This upright shaft takes the drive from a centrifugal clutch's bell to a belt pulley in a small helicopter. Heights are from the top face of the lower bearing.

- Lower bearing: 15 mm bore, −7 to 0. Upper bearing: the same, 68 to 75.
- Clutch bell: 15 mm bore from −24 to −7, held by a 5 mm cross pin at −17. A pilot bearing on the engine's crank ends at −24; stay clear of it.
- Pulley: 15 mm bore, 28 to 59, with a 5 × 5 × 22 mm key at mid-height. A loose spacer fills 59 to 68.

It turns at 7,500 rpm. The clutch slips at about 20 N m, and the belt then pulls sideways with about 1,000 N. We build 40 a year.

Shear stress peaks where the cross pin weakens the shaft. A 15 mm section with a 5 mm hole has about 475 mm³ of torsional modulus, so 20 N m gives 42 MPa. At the keyway the belt adds bending: 1,000 × 47 × 28 / 75 = 17.5 N m, or 68 MPa. Both are low for 42CrMo4, and the notches need that margin at 7,500 rpm.

Between lower bearing and pulley the shaft swells to 19 mm. The two shoulders set the pulley's height and rest on the bearing's inner ring, so no second spacer is needed. Both ends are 15.01 mm, a light press in the bearings.

The lower end stops at −23, 1 mm above the pilot bearing. The keyway is 3 mm deep and closed at both ends, which holds the key in place. The shaft is turned from both ends; the keyway is milled and the pin hole reamed.

CAD program (build123d, mm):

```python
"""Clutch shaft, upright on the z axis. The top face of the lower bearing, from which the brief counts, is at z = 552."""

from build123d import *

MAST_D = 15
LOWER_DECK_Z = 542
UPPER_DECK_Z = 620
DECK_T = 10
SHAFT_D = 15.01
SEAT_H = 7
PULLEY_Z = 580
PULLEY_H = 31
BELL_WEB = 521
BELL_PIN_Z = 535
PILOT = (8, 22, 7)
KEY = 5
X, Y, Z = Vector(1, 0, 0), Vector(0, 1, 0), Vector(0, 0, 1)


def at(point, out=Z, x=None):
    """A place whose z axis points out of the work."""
    out = Vector(out).normalized()
    x = Vector(x) if x is not None else (X if abs(out.X) < 0.9 else Y)
    return Plane(point, x_dir=x - out * x.dot(out), z_dir=out).location


def bore(mouth, d, depth):
    """A plain hole in the piece being built."""
    add(Solid.make_cylinder(d / 2, depth, Plane(mouth * Pos(0, 0, -depth))), mode=Mode.SUBTRACT)


def outline(corners, radius=0, plane=Plane.XY):
    """A flat figure with rounded corners."""
    turn = sum(a[0] * b[1] - a[1] * b[0] for a, b in zip(corners, [*corners[1:], corners[0]]))
    face = Face(Wire.make_polygon([(u, v, 0) for u, v in corners[::1 if turn > 0 else -1]]))
    return plane * (face.fillet_2d(radius, face.vertices()) if radius else face)


def spun(profile, axis=Axis.Z, mode=Mode.ADD):
    """Turns a profile of (radius, height) about z, or about x."""
    revolve(outline(profile, plane=Plane.XZ if axis == Axis.Z else Plane.YX), axis, mode=mode)


def make_key(length):  # DIN 6885 A
    with BuildPart() as key:
        with BuildSketch(Plane.YZ.offset(MAST_D / 2 - 3)):
            SlotOverall(length, KEY, rotation=90)
        extrude(amount=KEY)
    return key.part


DECK_TOP = LOWER_DECK_Z + DECK_T
SHAFT_TOP = UPPER_DECK_Z + SEAT_H
TIGHT = SHAFT_D / 2

low = BELL_WEB + PILOT[2] + 1
with BuildPart() as shaft:
    spun([(0, low), (TIGHT - 0.5, low), (TIGHT, low + 0.5), (TIGHT, DECK_TOP), (9.5, DECK_TOP), (9.5, PULLEY_Z), (TIGHT, PULLEY_Z), (TIGHT, SHAFT_TOP - 0.5), (TIGHT - 0.5, SHAFT_TOP), (0, SHAFT_TOP)])
    add(Pos(0, 0, PULLEY_Z + PULLEY_H / 2) * make_key(22), mode=Mode.SUBTRACT)
    bore(at((0, TIGHT, BELL_PIN_Z), Y), 5, SHAFT_D)

result = shaft.part
```
